Two robot joints meet in this part: the elbow, and the forearm's roll 160 mm above it at right angles. Datum is the plane of the elbow motor's face (pilot 70, four M6 on 90), in which the roll axis lies. The elbow reducer's flange seats 48 mm from it: pilot 124, outside 145, sixteen M6 on 133. The roll reducer's case, 85 in diameter with twelve M4 on 74, ends 60 mm forward of the elbow axis; ahead of it turns its output, 110 in diameter, which reaches 104 forward. Its belt motor lies 64.5 mm to the elbow motor's side, on a plate 22 mm forward. A cable lid sits 162 mm to the other side, 61 forward and 124.5 up, on M4s 54 × 53 apart. It reaches back past the housing, and its gland takes the cables in 80 mm behind the elbow axis. A stop post, 18 mm wide with its cap, stands 92 mm below the elbow axis at 0°, its steel tip 49 mm and its cap 46 mm from the datum on the reducer's side. It must be met at −86.5° and +76.5° (plus raises the forearm) with 21 kN. The elbow peaks at 412 N m; 300 a year.

Two crossed drives, a belt case and a seat for the cable lid in one light part call for a cored casting. I use A356, hardened to T6 before machining (8 h at 540 °C, water quench, 4 h at 155 °C); untreated, it would break at about 160 MPa. It is milled from four sides, and two M6 holes are drilled and tapped from above.

The elbow end is a barrel of 156 mm, with the reducer sunk in one side and the motor in a recess in the other. A hollow web carries the 124 mm nose for the roll reducer, which bolts to a 10 mm wall. Behind that wall the belt case is cast open to the rear, so the belt can be reached.

The cable lid's seat is a wing, cast solid so that it feeds the housing as it freezes, then bored 52 mm wide and 90 mm deep. The bore is blind and no cable runs in it; it takes out 0.5 kg.

For the stop I cast two lugs onto the barrel, 24 mm thick at the tip and widening towards the barrel, with 10 mm blends. I estimate up to 165 MPa at the roots, against 230 at fracture; that needs a test.

The part in build123d (millimetres):

```python
"""Elbow housing."""

import math
from functools import cache
from typing import NamedTuple
from build123d import *

CUT, KEEP = Mode.SUBTRACT, Mode.INTERSECT


def sin(degrees):
    return math.sin(math.radians(degrees))


def cos(degrees):
    return math.cos(math.radians(degrees))


def top(z, x=0, y=0):
    return Plane((x, y, z), (1, 0, 0), (0, 0, 1))


def under(z, x=0, y=0):
    return Plane((x, y, z), (1, 0, 0), (0, 0, -1))


def far(y, x=0, z=0):
    return Plane((x, y, z), (1, 0, 0), (0, 1, 0))


def near(y, x=0, z=0):
    return Plane((x, y, z), (1, 0, 0), (0, -1, 0))


def rear(x, y=0, z=0):
    return Plane((x, y, z), (0, 1, 0), (1, 0, 0))


def front(x, y=0, z=0):
    return Plane((x, y, z), (0, 1, 0), (-1, 0, 0))


def ring(count, circle, start=0):
    return [(circle / 2 * cos(start + 360 * k / count), circle / 2 * sin(start + 360 * k / count)) for k in range(count)]


def grid(xs, ys):
    return [(x, y) for x in xs for y in ys]


def both(size):
    return -size, size


class Bore(NamedTuple):
    """Round steps (diameter, depth) into a face; a step of depth 0 is the facing cut. Seats fit a part, and have a lead-in. An island is left standing in the middle."""
    face: Plane
    steps: list
    seats: tuple = ()
    island: float = 0


class Flat(NamedTuple):
    """A milled face or pocket with round corners."""
    face: Plane
    w: float
    h: float
    r: float = 10
    depth: float = 0


class Holes(NamedTuple):
    """A pattern of holes: "drill", "ream" and "tap through" go through; "flat drill", "blind drill", "blind ream" and "tap" are blind. Spot: (diameter, depth) of a counterbore."""
    face: Plane
    at: list
    d: float
    depth: float
    kind: str = "drill"
    spot: tuple = ()


class Notch(NamedTuple):
    """A zero mark: a slot milled along a radius of the face. At zero, one key lies in the notches of both links."""
    face: Plane
    angle: float
    start: float
    end: float
    depth: float = 4

    @property
    def plane(self):
        return Plane(self.face.origin, self.face.x_dir * cos(self.angle) + self.face.y_dir * sin(self.angle), self.face.z_dir)


class PinSlot(NamedTuple):
    """A blind slot along the face's -x radius. Its flanks take a dowel, and its length leaves the centring to the spigot."""
    face: Plane
    radius: float
    width: float
    depth: float


class Pin(NamedTuple):
    """The dowel that clocks a link on a reducer's output. Where no anvil can back the output, it is not pressed but pushed in by hand, and the link shuts it in."""
    d: float
    length: float
    radius: float
    pressed: bool = True

    @property
    def proud(self):
        return self.length / 2 - 1

    @property
    def seat(self):
        return Holes(under(0), [(-self.radius, 0)], self.d - TIGHT * self.pressed, self.length - self.proud, "flat drill")

    def slot(self, face):
        return PinSlot(face, self.radius, self.d + PIN_PLAY, self.proud + PIN_ROOM)


PITCH = {3: 0.5, 4: 0.7, 5: 0.8, 6: 1, 8: 1.25, 10: 1.5, 12: 1.75, 14: 2}
CORE = {3: 2.5, 4: 3.3, 5: 4.2, 6: 5, 8: 6.8, 10: 8.5, 12: 10.2, 14: 12}
CLEAR = {3: 3.4, 4: 4.5, 5: 5.5, 6: 6.6, 8: 9, 10: 11, 14: 15.5}
STOCK, OVER, LEAD, DRAFT = 2, 5, 0.5, 1.5  # machining stock, height of a facing cut, lead-in chamfer, degrees of draft
PRINT = 30
JIG_POINT = 0.3  # a 118 degree drill's point, in diameters
TIGHT = 0.02
PIN_PLAY, PIN_ROOM = 0.02, 0.5  # a dowel's play between the flanks of its slot; its room each way along the slot, and over its end
NOTCH_W = 3
J2_X = -170
J2_Z = 490
UPPER_ARM = 620
ELBOW_RISE = 160
LIMITS = {"J1": (-165, 165), "J2": (-95, 70), "J3": (-85, 75), "J4": (-180, 180), "J5": (-115, 115), "J6": (-360, 360)}


class Servo(NamedTuple):
    """Flange face at z = 0, shaft toward +z, sockets toward +x. Lengths: stator housing, brake, encoder cap."""
    name: str
    frame: float
    pilot: float
    circle: float
    screw: int
    flange: float
    shaft: tuple
    key: float
    lengths: tuple
    cap: float
    stalk: float
    grams: int

    @property
    def holes(self):
        return ring(2 if self.frame == 40 else 4, self.circle, 45)


J3_SERVO = Servo("AC servo motor 80 frame 750 W 2.4 N m 3000 rpm (5000 top), 24 V brake, 17-bit multi-turn encoder", 80, 70, 90, 6, 8, (19, 35), 6, (84, 36, 28), 0, 0, 3000)


class Cycloid(NamedTuple):
    """Output face at z = 0, motor toward +z. Case and flange: from, to. Screw rings: count, circle, size."""
    name: str
    ratio: float
    outside: float
    pilot: float
    case: tuple
    flange: tuple
    carrier: float
    length: float
    hollow: float
    case_screws: tuple
    out_screws: tuple
    pin: Pin
    grams: int

    @property
    def case_ring(self):
        return ring(*self.case_screws[:2], 180 / self.case_screws[0])

    @property
    def out_ring(self):
        return ring(*self.out_screws[:2])


J2_UNIT = Cycloid("cycloidal reducer RV-60N, 121:1, 600 N m", 121, 183, 153, (10, 62), (18, 42), 128, 70, 38, (16, 168, 8), (6, 72, 14), Pin(10, 20, 54), 8900)
J3_UNIT = Cycloid("cycloidal reducer RV-20E, 105:1, 167 N m", 105, 145, 124, (8, 58), (16, 36), 100, 65, 32, (16, 133, 6), (6, 55, 10), Pin(8, 16, 42), 4700)
J4_OUT_D = 110
J4_CASE_D = 85
J4_LENGTH = 44
J4_CASE_RING = ring(12, 74, 15)
J3_SEAL = (30, 47, 7)
STOP_POST, POST_R, STOP_LEVER = (12, 18, 32), 3, 24  # thickness along the travel, width and height; radius of its corners and root; how far above the root the lugs end
BUFFER_WALL = 3
STOP_PAST = 1.5
BUFFER = (STOP_POST[0] + 2 * BUFFER_WALL, STOP_POST[1] + 2 * BUFFER_WALL, POST_R + BUFFER_WALL)
LUG_BLENDS = {"J2": 12, "J3": 10}  # at the lugs' roots
STOP_ANGLES = {axis: (LIMITS[axis][0] - STOP_PAST, LIMITS[axis][1] + STOP_PAST) for axis in ("J1", "J2", "J3")}
DISC_R = 105
DISC_Y = (45, 105)
J2_OUT_Y = 114
J3_STOP_Y = 81
J2_CASE_Y = J2_OUT_Y - J2_UNIT.flange[1]
TURRET_J2_BORE = Bore(far(DISC_Y[1], J2_X, J2_Z), [(2 * DISC_R + 8, 0), (J2_UNIT.outside + 2, DISC_Y[1] - J2_CASE_Y), (J2_UNIT.pilot, 54), (140, 63), (100, 75)], (J2_UNIT.pilot,))
J2_MARK_ANGLE = 45  # behind upright
TURRET_J2_MARK = Notch(TURRET_J2_BORE.face, J2_MARK_ANGLE - 90, DISC_R - 5, DISC_R + 3)
HUB_Y = (108, 156)
ELBOW_HUB_R = (58, 48)
ELBOW_HUB_Y = (80, 150)
J3_OUT_Y = 84
PORT_BOSS = 22
J3_MARK_ANGLE, MARK_EAR = -30, (77, 14)  # an ear on the upper arm carries the matching mark: its reach and width
ARM_J3_SEAT = Bore(near(ELBOW_HUB_Y[0], 0, UPPER_ARM), [(2 * ELBOW_HUB_R[0] + 4, 0), (J3_UNIT.carrier, J3_OUT_Y - ELBOW_HUB_Y[0])], (J3_UNIT.carrier,), PORT_BOSS)
ARM_MARKS = [Notch(near(HUB_Y[0]), 90 - J2_MARK_ANGLE, TURRET_J2_MARK.start, TURRET_J2_MARK.end), Notch(ARM_J3_SEAT.face, J3_MARK_ANGLE, MARK_EAR[0] - 5, MARK_EAR[0] + 3)]
BARREL_R, BARREL_Y, RECESS_R, J3_SEAL_Y = 78, (-45, 68), 60, 13
J3_LUG, J3_LUG_Y, J3_LUG_END = (30, 101, 24, 56), J3_STOP_Y - STOP_LEVER, 98  # the two stop lugs: inner and outer radius, thickness at the tip and at the inner radius; their end on the reducer's side, from which both run down the barrel to the parting; the rear lug's milled end
ELBOW_WEB, ELBOW_WEB_Y = [(-64, 30), (-97, 89), (-97, 150), (-25, 150), (-25, 94), (20, 94), (38, 55)], (-43, 62)
WEB_ROOM, WEB_ROOM_Y = [(-48, 20), (-89, 91), (-89, 97), (70, 97), (70, 70), (0, 70), (0, 20)], [((-35, 20), 68), ((20, 36), 81)]  # its outline; spans and the barrel's radius in each
WING_X, WING_Z, WING_Y = (-97, -25), (89, 160), 162
J4_NOSE_R = 62
J4_X = (-100, -22)
J4_OUT_X = -104
J4_WALL_X = -50
BELT_CASE_Y = -102
BELT_CASE_H = 92
CROWN, CROWN_Z = (-94, -42, 26), 226
CASE_GUSSET = [(-40, -88, 78), (-70, -78, 84), (-98, -60, 96)]  # under the belt case: y, front face, underside
J4_CENTRES = 64.5
BELT_ROOM_R = (44, 29)
J3_CASE_Y = J3_OUT_Y - J3_UNIT.flange[1]
ELBOW_J3_BORE = Bore(far(BARREL_Y[1]), [(2 * BARREL_R + 4, 0), (J3_UNIT.outside + 1, BARREL_Y[1] - J3_CASE_Y), (J3_UNIT.pilot, 43), (106, 50)], (J3_UNIT.pilot,))
ELBOW_MOUTH = Bore(near(BARREL_Y[0]), [(2 * BARREL_R + 4, 0)])
ELBOW_J3_PILOT = Bore(near(0), [(2 * RECESS_R - 4, 0), (J3_SERVO.pilot, 4), (J3_SEAL[1], J3_SEAL_Y), (36, 19)], (J3_SERVO.pilot, J3_SEAL[1]))
ELBOW_J4_BORE = Bore(front(J4_X[0], 0, ELBOW_RISE), [(2 * J4_NOSE_R + 4, 0), (J4_OUT_D + 2, 24), (J4_CASE_D, J4_OUT_X + J4_LENGTH - J4_X[0]), (44, 53)], (J4_CASE_D,))
ELBOW_BACK = Flat(rear(J4_X[1], -20, ELBOW_RISE), 176, 2 * J4_NOSE_R + 4)
ELBOW_J4_FLOOR = Bore(rear(J4_WALL_X, 0, ELBOW_RISE), [(86, 0)])
ELBOW_WING_FACE = Flat(far(WING_Y, sum(WING_X) / 2, sum(WING_Z) / 2), 84, 84)
ELBOW_WING_BORE = Bore(ELBOW_WING_FACE.face, [(52, 90)])  # the wing is cast solid, to feed the housing
ELBOW_LUG_END = Flat(rear(J3_LUG_END, J3_LUG_Y / 2), J3_LUG_Y + 12, 44)
ELBOW_J3_TAPS = Holes(far(J3_CASE_Y), J3_UNIT.case_ring, 6, 17, "tap")
ELBOW_J3_MOTOR_TAPS = Holes(near(0), J3_SERVO.holes, 6, 12, "tap")
ELBOW_GREASE = Holes(near(0), [(0, -47), (0, 47)], 10, 18, "tap through")
ELBOW_J4_BOLTS = Holes(ELBOW_J4_FLOOR.face, J4_CASE_RING, CLEAR[4], 13)
ELBOW_PLATE_TAPS = Holes(rear(J4_X[1], 0, ELBOW_RISE), grid((-90, -48), both(39)), 4, 10, "tap")
ELBOW_COVER_TAPS = Holes(ELBOW_PLATE_TAPS.face, grid((-14,), both(50)) + grid((36,), both(37)), 4, 10, "tap")
ELBOW_WING_TAPS = Holes(ELBOW_WING_FACE.face, grid(both(27), both(26.5)), 4, 9, "tap")
ELBOW_CROWN_TAPS = Holes(top(CROWN_Z, -55), grid((0,), both(14)), 6, 9, "tap")
J4_MARK_ANGLE = 45  # above the far side
ELBOW_J3_MARK = Notch(ELBOW_J3_BORE.face, -J3_MARK_ANGLE, ARM_MARKS[1].start, ARM_MARKS[1].end)
ELBOW_J4_MARK = Notch(ELBOW_J4_BORE.face, -J4_MARK_ANGLE, J4_NOSE_R - 3.5, J4_NOSE_R + 3)


def spin(plane, profile, mode=Mode.ADD):
    """Revolves (radius, height) points about the plane's normal."""
    with BuildSketch(Plane(plane.origin, plane.x_dir, -plane.y_dir)) as section:
        Polygon(*profile, align=None)
    return revolve(section.sketch, Axis(plane.origin, plane.z_dir), mode=mode)


def rod(plane, d, start, end, mode=Mode.ADD, bore=0):
    return spin(plane, [(bore / 2, start), (d / 2, start), (d / 2, end), (bore / 2, end)], mode)


def oblong(plane, w, h, r=0):
    with BuildSketch(plane) as outline:
        RectangleRounded(w, h, r) if r else Rectangle(w, h)
    return outline.sketch


def pad(plane, w, h, r, height, mode=Mode.ADD, draft=0):
    """A rectangle with round corners, raised from the plane."""
    if not draft:
        return extrude(oblong(plane, w, h, r), height, plane.z_dir, mode=mode)
    less = 2 * abs(height) * sin(draft) / cos(draft)
    return loft([oblong(plane, w, h, r), oblong(plane.offset(height), w - less, h - less, r)], ruled=True, mode=mode)


def parted(plane, w, h, r, below, above, mode=Mode.ADD):
    """A block that tapers both ways from the parting plane."""
    slope = 2 * sin(DRAFT) / cos(DRAFT)
    return loft([oblong(plane.offset(z), w - slope * abs(z), h - slope * abs(z), r) for z in (below, 0, above)], ruled=True, mode=mode)


def slot(plane, start, end, width, height, mode=CUT):
    """A slot with round ends, whose centres lie on the plane's x axis."""
    with BuildSketch(on(plane, (start + end) / 2, 0)) as outline:
        SlotCenterToCenter(end - start, width)
    extrude(outline.sketch, height, plane.z_dir, mode=mode)


def lug_outline(angle, way, inner, outer, tip, root, grown=0):
    """A stop lug, about its axis. Its flank lies flat on the buffer when the post stands at `angle`, having turned `way`."""
    flank = BUFFER[0] / 2 - grown
    corners = [(inner, flank), (outer, flank), (outer, flank + tip), (inner, flank + root)]
    return [(u * cos(angle) - way * v * sin(angle), u * sin(angle) + way * v * cos(angle)) for u, v in corners][::way]


def stop_lugs(plane, ends, size, hub, blend, height, taper=0):
    """Two lugs, at ends (angle, way), blended into the hub that they stand on."""
    with BuildSketch(plane) as outline:
        Circle(hub - 0.5)
        for angle, way in ends:
            Polygon(*lug_outline(angle, way, *size, lean(abs(height), taper)), align=None)
        fillet([v for v in outline.vertices() if math.hypot(v.X, v.Y) < hub and abs(v.Y) > 0.01], blend)
    extrude(outline.sketch, abs(height), plane.z_dir * math.copysign(1, height), taper=taper)


def on(plane, x, y, z=0):
    """The plane moved to a point of its own."""
    return Plane(plane.from_local_coords((x, y, z)), plane.x_dir, plane.z_dir)


def tip(d):
    """Length of a 140 degree drill point."""
    return d / 2 * sin(20) / cos(20)


def drilled_depth(holes):
    return holes.depth + (3 * PITCH[holes.d] if holes.kind == "tap" else 2)


def hole_profile(holes):
    r = holes.d / 2
    points = [(0, OVER), (holes.spot[0] / 2, OVER), (holes.spot[0] / 2, -holes.spot[1]), (r, -holes.spot[1])] if holes.spot else [(0, 1), (r, 1)]
    if holes.kind in ("tap", "blind ream"):
        core, deep = CORE[holes.d] if holes.kind == "tap" else holes.d - 0.2, drilled_depth(holes)
        return points + [(r, -holes.depth), (core / 2, -holes.depth), (core / 2, -deep), (0, -deep - tip(core))]
    end = holes.depth + (holes.kind != "flat drill")
    return points + [(r, -end), (0, -end - JIG_POINT * holes.d * (holes.kind == "blind drill"))]


def bore_profile(bore):
    points, mouth = [(bore.island / 2, OVER)], OVER
    for d, depth in bore.steps:
        if d in bore.seats:
            edge = min(mouth, 0)
            points += [(d / 2 + LEAD, mouth)] * (mouth > edge) + [(d / 2 + LEAD, edge), (d / 2, edge - LEAD)]
        else:
            points.append((d / 2, mouth))
        points.append((d / 2, mouth := -depth))
    return points + [(bore.island / 2, mouth)]


def machine(*features):
    """Cuts bores, flats, notches, slots and hole patterns from the piece in hand."""
    for feature in features:
        if isinstance(feature, Bore):
            spin(feature.face, bore_profile(feature), CUT)
        elif isinstance(feature, Flat):
            pad(feature.face.offset(-feature.depth), feature.w, feature.h, feature.r, feature.depth + OVER, CUT)
        elif isinstance(feature, Notch):
            slot(feature.plane.offset(-feature.depth), feature.start, feature.end, NOTCH_W, feature.depth + 1)
        elif isinstance(feature, PinSlot):
            slot(feature.face.offset(-feature.depth), -feature.radius - PIN_ROOM, PIN_ROOM - feature.radius, feature.width, feature.depth + 1)
        else:
            tool = spin(Plane.XY, hole_profile(feature), Mode.PRIVATE)
            with Locations(*seats(feature.face, feature.at)):
                add(tool, mode=CUT)


def cored(bore, steps):
    """The core for the first steps of a bore: smaller by the stock, with its print."""
    points, mouth = [(0, PRINT)], PRINT
    for d, depth in [step for step in bore.steps if step[1]][:steps]:
        points += [(d / 2 - STOCK, mouth), (d / 2 - STOCK, mouth := STOCK - depth)]
    spin(bore.face, points + [(0, mouth)])


def seats(plane, points, lift=0):
    return [plane.location * Pos(x, y, lift) for x, y in points]


def lean(height, degrees=1):
    return height * sin(degrees) / cos(degrees)


@cache
def elbow_housing_skin():
    with BuildPart() as elbow:
        rod(rear(0, 0, ELBOW_RISE), 2 * J4_NOSE_R, J4_X[0] - 10, 0)
        parted(far(0, sum(J4_X) / 2, ELBOW_RISE), J4_X[1] - J4_X[0] + 2 * STOCK + 3, 200, 0, -70, 70, KEEP)
        case = [(-50, J4_X[0] + 4, BELT_CASE_H + 4), (-62, J4_X[0] + 10, BELT_CASE_H + 3), (BELT_CASE_Y, -62, BELT_CASE_H)]  # y, front face, height
        sections = [(0, J4_X[0] + 3, BELT_CASE_H + 14), *case]
        loft([oblong(far(y, (x + (back := J4_X[1] + STOCK + 1 + lean(y))) / 2, ELBOW_RISE), back - x, h) for y, x, h in sections], ruled=True)
        loft([oblong(far(y, (x + (back := WING_X[1] - 1 + lean(y))) / 2, (z + ELBOW_RISE) / 2), back - x, ELBOW_RISE - z, 12) for y, x, z in CASE_GUSSET], ruled=True)
        with BuildSketch(near(0)) as web:
            Polygon(*ELBOW_WEB, align=None)
        for y in ELBOW_WEB_Y:
            extrude(web.sketch, abs(y), (0, y, 0), taper=1)
        spin(far(0), [(0, BARREL_Y[0] - STOCK), (BARREL_R - lean(47, DRAFT), BARREL_Y[0] - STOCK), (BARREL_R, 0), (BARREL_R - lean(70), BARREL_Y[1] + STOCK), (0, BARREL_Y[1] + STOCK)])
        pad(far(0, sum(WING_X) / 2, sum(WING_Z) / 2), WING_X[1] - WING_X[0] + 1, WING_Z[1] - WING_Z[0] + 1, 3, WING_Y + STOCK, draft=1)
        parted(far(0, sum(CROWN[:2]) / 2, CROWN_Z - 10), CROWN[1] - CROWN[0], 20, 3, -CROWN[2], CROWN[2])
        ends = [(angle - 90, way) for angle, way in zip(STOP_ANGLES["J3"], (-1, 1))]
        stop_lugs(near(0), ends, J3_LUG, BARREL_R, LUG_BLENDS["J3"], -J3_LUG_Y, 1)
        pad(far(0, J3_LUG_END + STOCK + 11), 20, 60, 0, J3_LUG_Y, CUT, draft=-1)
        spin(near(0), [(0, STOCK), (RECESS_R - 1.5, STOCK), (RECESS_R, 5 - BARREL_Y[0]), (0, 5 - BARREL_Y[0])], CUT)
    return elbow.part


@cache
def elbow_housing_room():
    with BuildPart() as room:
        cored(ELBOW_J3_BORE, 3)
        cored(ELBOW_J4_BORE, 3)
        with BuildSketch(rear(J4_WALL_X + STOCK, 0, ELBOW_RISE)):
            belt_outline(*BELT_ROOM_R, -J4_CENTRES)
        extrude(amount=J4_X[1] - J4_WALL_X + PRINT, dir=(1, 0, 0))
        for (start, end), radius in WEB_ROOM_Y:
            with BuildSketch(near(end)):
                Polygon(*WEB_ROOM, align=None)
                Circle(radius, mode=CUT)
            extrude(amount=end - start, dir=(0, -1, 0))
    return room.part


def belt_outline(r0, r1, centres, mode=Mode.ADD):
    """In a sketch: two circles, the second along x, and their outer tangents."""
    way = math.copysign(1, centres)
    c = (r0 - r1) / abs(centres)
    s = math.sqrt(1 - c * c)
    a, b = (way * r0 * c, r0 * s), (centres + way * r1 * c, r1 * s)
    rim = [Edge.make_line(a, b), Edge.make_three_point_arc(b, (centres + way * r1, 0), (b[0], -b[1])),
           Edge.make_line((b[0], -b[1]), (a[0], -a[1])), Edge.make_three_point_arc((a[0], -a[1]), (-way * r0, 0), a)]
    add(Face(Wire(rim)), mode=mode)


with BuildPart() as elbow:
    add(elbow_housing_skin())
    add(elbow_housing_room(), mode=CUT)
    machine(ELBOW_J3_BORE, ELBOW_MOUTH, ELBOW_J3_PILOT, ELBOW_J4_BORE, ELBOW_BACK, ELBOW_J4_FLOOR, ELBOW_WING_FACE, ELBOW_WING_BORE, ELBOW_LUG_END, ELBOW_J3_MARK, ELBOW_J4_MARK)
    machine(ELBOW_J3_TAPS, ELBOW_J3_MOTOR_TAPS, ELBOW_GREASE, ELBOW_J4_BOLTS, ELBOW_PLATE_TAPS, ELBOW_COVER_TAPS, ELBOW_WING_TAPS, ELBOW_CROWN_TAPS)

result = elbow.part
```
